In a rechargeable battery of four 18650 cells, a metal strap crosses the plus end of each cell. The can's rim there is the minus pole, so a strap that is pressed down or has worn through would short the cell. A separate insulator has to lie between the two.

- Cell: can up to 18.6 across, with a flat shoulder 17.8 across. The plus contact is 6.6 across and stands 1.2 above the shoulder.
- Strap: 6 wide and 0.3 thick, welded to the contact and led out over the rim.
- The insulator must stay in place while the strap is welded and must not stand out beyond the can.
- It has to keep its shape in a warm battery and resist the strap's cut edge.
- 80,000 a year.

The step between shoulder and contact is 1.2, so a flat ring fits under the strap without lifting it. I use adhesive fish paper, 0.3 thick: it is tough against a cut edge and doesn't melt beside the weld as a plastic film can. The glue holds it while the strap goes on, and 0.9 of the step stays free.

The hole is 8 across, 0.7 clear of the contact all round, so a ring laid on slightly off centre doesn't get under the weld. Outside it measures 17.8. That covers the largest can's flat shoulder and holds a strap that is pressed down on it 0.2 clear of the rim. A ring of 18.4 would also cover the start of the rounded rim, where the strap would touch first. But 18650 cells also come with cans of about 18.2, and on those it would stand out 0.1 all round; on the largest can it would stand out as soon as it lay more than 0.1 off centre. At 17.8 the ring leaves 0.2 all round on a can of 18.2, and 0.4 on the largest.

A plain ring in thin sheet needs only a steel-rule die.

The part in OpenSCAD (millimetres):

```openscad
// Cell ring. Adhesive fish paper on a cell's plus end, between the strap and the can's rim.

$fn = 96;

CELL_RING = [8, 17.8, 0.3];  // stays inside a can of 18.2 too

eps = 0.01;

module make_sleeve(inside, outside, length) {
    difference() {
        cylinder(d = outside, h = length);
        translate([0, 0, -eps])
            cylinder(d = inside, h = length + 2 * eps);
    }
}

make_sleeve(CELL_RING[0], CELL_RING[1], CELL_RING[2]);
```
